This is the fixed foot of a palletizing robot; the whole arm turns on top of it. 400 a year.

Datum: underside, on the turning axis.

- Floor side: eight M24 in four pairs on the diagonals, 482 mm out and 60 mm to each side. Two Ø20 pins stand 497 mm out at ±90°.
- Top: a reducer's output face at 480 mm, with pilot Ø200, sixteen M20 threads on Ø340 and a Ø10 pin at radius 114. Its screws must go in from below.
- Stop channel at 390 mm: four M16 at radius 408, at ±15° and ±22°.
- Connector box at 172 mm, at 0°: two M8, 475 mm out and 200 mm apart.
- Earth: one M8 at 0° and radius 424, on a bare face 198 mm up. The bare underside earths the pedestal.
- A cable loop 102 mm wide lies round the base at mean radius 351, its centre 180 mm up. Its clamp sits at 200 mm on two M8, at 55° and radii 304 and 424. From there it runs round by way of 180° to a bend in which it rises, at 325° at the farthest.
- Two shelf pillars at 200 mm: M6 at radius 425, at 45° and 85°. A sheet guard of inner radius 438 is held by ten radial M6, 185 mm up.
- Loads: 18 kN m tilting, 17 kN m turning, and a 125 kN blow along the channel at radius 494.5.
- The 2.2 t robot is lifted by four M20 hoist rings on this part. Its centre of gravity lies above them, so their slings hang from a frame 1600 mm square that is held level on a lift truck's forks, never from one hook.
- Hosed-down halls.

A shape with a neck, a cable trough and posts at several heights suits a casting. Ductile iron takes the stop's blow without cracking and is stiff; at 400 a year a sand pattern pays.

The underside is hollow, so the reducer's screws go in from below. They clamp a top plate 40 mm thick. The neck is about 25 mm thick, the trough floor 22 mm.

The trough floor lies at 150 mm, under the cable loop. Two cast posts rise from it to carry the stop channel, each under two of its screws.

The Ø1050 foot has a pocket 200 mm wide on each diagonal. There the M24 screws bear on 40 mm of iron. Tilting adds only 4 × 18 / (8 × 0.97) = 9.3 kN to the worst one. The hoist threads sit between each pair, in the same 40 mm.

Walls have 1.5° of draft. The underside and the seats of reducer and stop channel are cast with 4 mm of stock and milled; paint is masked off them and off the spot face of the earth screw.

CAD program (CadQuery, mm):

```python
"""Base."""

import math
import cadquery as cq

DRAFT = 1.5
SLOPE = math.tan(math.radians(DRAFT))
STOCK = 4  # on the machined faces of castings
LEAD_IN = 1
PITCH = {3: 0.5, 4: 0.7, 5: 0.8, 6: 1, 8: 1.25, 10: 1.5, 12: 1.75, 16: 2, 20: 2.5, 24: 3}
CLEAR = {3: 3.4, 4: 4.5, 5: 5.5, 6: 6.6, 8: 9, 10: 11, 12: 13.5, 16: 17.5, 20: 22, 24: 25}
SPOT = {5: 10, 6: 11, 8: 15, 10: 18, 12: 20, 16: 26, 20: 33, 24: 50}
PILOT, REDUCER_OUT = 200, 110
RING_PCD, RING_COUNT, RING_SIZE = 340, 16, 20
DOWEL = 10
DOWEL_SHANK = 12
FOOT_D, FOOT_T, LEDGE_Z, LEDGE_TOP, TROUGH_Z = 1050, 42, 170, 200, 150
POCKET_R, POCKET_W, BOLT_R, BOLT_GAP = 452, 200, 482, 120
HOIST_R, HOIST_THREAD, FOOT_PIN_R = 492, 20, 497
BAND_R = 438
BAND_START = 28
POST_ANGLES, POST_TOP, DECK_Z = (11, 26), 390, 172
A1_SEAT = 590
LOOP_CLAMP_SCREWS = 120
LOOP_R = 364
LOOP_START = 55
LOOP_BOSS_D = 38
SHELF_SCREW_R = 425
PILLAR_ANGLES = (45, 85)


def polar(r, angle):
    return r * math.cos(math.radians(angle)), r * math.sin(math.radians(angle))


def circle_of(pcd, count, start=0):
    return [polar(pcd / 2, start + 360 * k / count) for k in range(count)]


def level(z, way=1):
    return cq.Plane((0, 0, z), (1, 0, 0), (0, 0, way))


def drilled(plane, spots, d, depth):
    return cq.Workplane(plane).pushPoints(spots).circle(d / 2).extrude(-depth)


def tapped(plane, spots, size, thread):
    pitch = PITCH[size]
    core = round(size - pitch + 0.01, 1)
    return drilled(plane, spots, size, thread).union(drilled(plane, spots, core, thread + 3 * pitch))


def counterbored(plane, spots, size, depth, above):
    """Screw holes whose heads bear on the plane; the counterbore starts so far above it."""
    return drilled(plane, spots, SPOT[size], -above).union(drilled(plane, spots, CLEAR[size], depth))


def outline(corners):
    """A sketch through corners (u, v) or (u, v, radius)."""
    points = [c[:2] for c in corners]
    sketch = cq.Sketch().polygon(points + points[:1])
    for u, v, radius in (c for c in corners if len(c) > 2):
        sketch = sketch.vertices(cq.selectors.NearestToPointSelector((u, v, 0))).fillet(radius).reset()
    return sketch


def turned(profile):
    """A profile of (radius, height), revolved about the Z axis."""
    return cq.Workplane("XZ").placeSketch(outline(profile)).revolve(360, (0, 0, 0), (0, 1, 0))


def prism(sketch, z, height, taper=0):
    return cq.Workplane("XY", origin=(0, 0, z)).placeSketch(sketch).extrude(height, taper=taper)


def rectangle(x0, x1, y0, y1, radius):
    return outline([(x0, y0, radius), (x1, y0, radius), (x1, y1, radius), (x0, y1, radius)])


CENTRE = [(0, 0)]
CLAMP_HOLE = 6.6  # holds a casting on the machine's table, then drains it
POCKETS = (45, 135, 225, 315)
BOLT_ANGLE = math.degrees(math.atan2(BOLT_GAP / 2, BOLT_R))
FOOT_BOLTS = [polar(math.hypot(BOLT_R, BOLT_GAP / 2), a + t) for a in POCKETS for t in (-BOLT_ANGLE, BOLT_ANGLE)]
FOOT_PINS, FOOT_PIN_D, FOOT_GRIP = circle_of(2 * FOOT_PIN_R, 2, 90), 20, 40
HOIST_SPOTS = [polar(HOIST_R, a) for a in POCKETS]
BASE_TOP, BASE_GRIP, BASE_CLAMPS = A1_SEAT - REDUCER_OUT, 40, circle_of(740, 4, 45)
BAND_SPAN = 180 - BAND_START
BAND_SCREWS, BAND_SCREW_Z = [8 + k * (BAND_SPAN - 16) / 4 for k in range(5)], 185
CHANNEL_SCREWS = [polar(408, a) for a in (-22, -15, 15, 22)]
BOX_SCREWS = [(475, -100), (475, 100)]
BASE_EARTH = cq.Plane((424, 0, LEDGE_TOP - 2), (1, 0, 0), (0, 0, 1))  # a bare spot face; the bare foot earths the pedestal


def band_plane(angle, r):
    return cq.Plane((*polar(r, angle), BAND_SCREW_Z), (0, 0, 1), (*polar(1, angle), 0))


LOOP_SCREWS = [polar(LOOP_R + t, LOOP_START) for t in (LOOP_CLAMP_SCREWS / 2, -LOOP_CLAMP_SCREWS / 2)]
PILLAR_SPOTS = [polar(SHELF_SCREW_R, a) for a in PILLAR_ANGLES]
BASE_HOLES = [
    counterbored(level(FOOT_GRIP), FOOT_BOLTS, 24, FOOT_GRIP, 3),
    drilled(level(0), FOOT_PINS, FOOT_PIN_D, -32),
    drilled(level(FOOT_GRIP + 3), HOIST_SPOTS, SPOT[24], 3),
    drilled(level(FOOT_GRIP), HOIST_SPOTS, HOIST_THREAD, FOOT_GRIP),
    tapped(level(LEDGE_TOP), LOOP_SCREWS, 8, 17),
    tapped(level(LEDGE_TOP), PILLAR_SPOTS, 6, 13),
    counterbored(level(BASE_TOP - BASE_GRIP, -1), circle_of(RING_PCD, RING_COUNT, 180 / RING_COUNT), RING_SIZE, BASE_GRIP, 4),
    drilled(level(BASE_TOP), [(PILOT / 2 + 14, 0)], DOWEL, DOWEL_SHANK),
    tapped(level(POST_TOP), CHANNEL_SCREWS, 16, 32),
    tapped(level(DECK_Z), BOX_SCREWS, 8, 18),
    drilled(BASE_EARTH, CENTRE, SPOT[20], -3),
    tapped(BASE_EARTH, CENTRE, 8, 18),
    *[tapped(band_plane(start + a, BAND_R), CENTRE, 6, 13) for start in (BAND_START, 180) for a in BAND_SCREWS],
]


def base_blank():
    r, top = FOOT_D / 2, BASE_TOP + STOCK
    part = turned([(0, -STOCK), (r, -STOCK), (r - 1.2, FOOT_T + 2, 5), (r - 25, FOOT_T + 8, 12), (BAND_R + 10, LEDGE_Z, 4), (BAND_R, LEDGE_Z), (BAND_R - 0.6, LEDGE_TOP, 4),
                   (412, LEDGE_TOP, 4), (408, TROUGH_Z, 10), (242, TROUGH_Z, 110), (222, top), (0, top)])
    pocket = prism(rectangle(POCKET_R, r + 60, -POCKET_W / 2, POCKET_W / 2, 30), FOOT_T, LEDGE_Z - FOOT_T - 2, -DRAFT)
    for a in POCKETS:
        part = part.cut(pocket.rotate((0, 0, 0), (0, 0, 1), a))
    low, high = POST_ANGLES
    for a0, a1 in ((-high, -low), (low, high)):
        post = outline([(*polar(radius, a), 14) for radius, a in ((376, a0), (435, a0), (435, a1), (376, a1))])
        part = part.union(prism(post, TROUGH_Z - 8, POST_TOP + STOCK - TROUGH_Z + 8, DRAFT))
    part = part.union(prism(rectangle(418, 504, -135, 135, 25), 10, DECK_Z - 10, DRAFT))
    # A drafted boss under the inner screw of the loop's clamp
    height = LEDGE_TOP - TROUGH_Z + 5
    boss = turned([(0, 0), (LOOP_BOSS_D / 2, 0), (LOOP_BOSS_D / 2 + 2 * SLOPE * height, -height), (0, -height)])
    return part.union(boss.translate((*LOOP_SCREWS[1], LEDGE_TOP)))


def base_room():
    """The hollow underside, with its core print"""
    roof = BASE_TOP - BASE_GRIP - 3
    part = turned([(0, -70), (468, -70), (472, -STOCK), (470, 30, 20), (426, TROUGH_Z - 22, 20), (220, TROUGH_Z - 22, 130), (199, roof, 11), (0, roof)])
    part = part.union(prism(rectangle(425, 484, -114, 114, 15), 24, DECK_Z - 50, DRAFT))
    pocket = prism(rectangle(POCKET_R - 24, 560, -122, 122, 30), -STOCK, LEDGE_Z)
    for a in POCKETS:
        part = part.cut(pocket.rotate((0, 0, 0), (0, 0, 1), a))
    return part


part = base_blank().cut(base_room())
part = part.cut(cq.Workplane("XY", origin=(0, 0, -10)).circle(550).extrude(10))
part = part.cut(cq.Workplane("XY", origin=(0, 0, BASE_TOP)).circle(250).extrude(500 - BASE_TOP))
part = part.cut(cq.Workplane("XY", origin=(0, 0, POST_TOP)).circle(450).circle(350).extrude(400 - POST_TOP))

# The pilot's seat, with its lead-in
seat = turned([(0, 0), (PILOT / 2 + LEAD_IN, 0), (PILOT / 2, -LEAD_IN), (PILOT / 2, -8), (0, -8)])
part = part.cut(seat.translate((0, 0, BASE_TOP)))

for holes in BASE_HOLES + [drilled(level(TROUGH_Z), BASE_CLAMPS, CLAMP_HOLE, 24)]:
    part = part.cut(holes)

result = part
```
